In a small camera joint, the motor's holder must sit true to a hole in a fixed arm. The holder slides in sideways against the arm, so neither part can carry a spigot. This piece does the centring and is inserted afterwards from outside.

Datum: the face where holder and arm meet, outward positive.
- Arm: wall from 0 to 1.3 mm, with a 6.5 mm reamed hole.
- Holder: a 6.5 mm H7 socket from 0 to -1.8 mm, ending in a flat web with a 4.2 mm hole.
- A shaft head 4.4 mm in diameter turns on the centreline from -1.4 to -0.3 mm, with a 3 mm magnet beyond it up to 1.2 mm. Neither may be touched.
- Nothing may stand beyond the arm's wall.
- Radial load 0.3 N at 3 g; separate screws clamp the joint.
- It must be removable for service.
- Dry interior, -10 to +50 C, 20,000 a year.

A plain ring does the centring. Its outside is 6.48 mm, so it slides into both 6.5 mm holes with 0.02 mm of play. A low-strength retainer can fill that and still let go when the ring is drawn. A smooth bore, though, would give a puller nothing to hold, since the outer end lies within the wall and the web covers the inner end. So the bore has a groove 0.5 mm wide and 0.3 mm deep, 0.5 mm from the outer end, for a hooked puller that reaches in through the 1 mm gap round the magnet.

The length is 2.9 mm, within 0.05 mm either way. The ring bottoms on the web and ends 0.2 mm short of the wall's outer face. The 1.3 mm wall and the 1.8 mm socket offer 3.1 mm, but a ring of that length would leave nothing for tolerances: a ring 0.1 mm too long, or a socket 0.1 mm too shallow, would put the end 0.1 mm beyond the wall, which is not allowed. The shorter ring leaves at least 0.15 mm for the errors of wall and socket together.

The bore is 5 mm, which leaves 0.3 mm all round the turning shaft head and a wall of 0.74 mm. With 0.3 N on it, that wall is ample, and so is the 0.44 mm that the groove leaves.

The leading end has a 0.3 mm chamfer, because it must find the second hole blind, after passing the first.

I turn it from 7075 aluminium bar. The alloy cuts cleanly to a close diameter and does not disturb the magnet beside it. Outside, bore and chamfer come from one set-up, so they run true to each other.

CAD program (FreeCAD, mm):

```python
"""Pilot bush. Goes in from outside once the motor's holder is against the arm, and centres the holder in the arm's reamed hole.
Its origin lies in its leading end, 1.8 mm inside the face where holder and arm meet, with z outward."""

import FreeCAD as App
import Part
from FreeCAD import Vector

ARM_IN = 17.1
MOTOR_WALL_X = 18.4
PILOT_D = 6.5
BUSH_BORE = 5
BUSH_DEEP = 1.8
PILOT_PLAY = 0.02
LEAD_IN = 0.3
BUSH_SHORT = 0.2  # keeps the outer end within the arm's wall, as long as wall and socket together are at most 0.15 short
GROOVE_W, GROOVE_DEEP, GROOVE_FROM = 0.5, 0.3, 0.5  # for a hooked puller; the last is from the outer end


def turned(*corners):
    """A solid of revolution about z, from the corners (diameter, z) of its section."""
    points = [Vector(d / 2, 0, z) for d, z in corners]
    section = Part.Face(Part.makePolygon(points + points[:1]))
    return section.revolve(Vector(0, 0, 0), Vector(0, 0, 1), 360)


def tubular(front, back, bore):
    """A hollow turned piece. Its outside before and behind its largest diameter, and its bore, all run from the same end."""
    return turned(*front, *back, *reversed(bore))


BUSH_L = MOTOR_WALL_X - ARM_IN + BUSH_DEEP - BUSH_SHORT


def pilot_bush_section():
    outside, groove, groove_end = PILOT_D - PILOT_PLAY, BUSH_BORE + 2 * GROOVE_DEEP, BUSH_L - GROOVE_FROM
    bore = [(BUSH_BORE, 0), (BUSH_BORE, groove_end - GROOVE_W), (groove, groove_end - GROOVE_W), (groove, groove_end), (BUSH_BORE, groove_end), (BUSH_BORE, BUSH_L)]
    return [(outside - 2 * LEAD_IN, 0), (outside, LEAD_IN), (outside, BUSH_L)], [], bore


result = tubular(*pilot_bush_section())
Part.show(result)
```
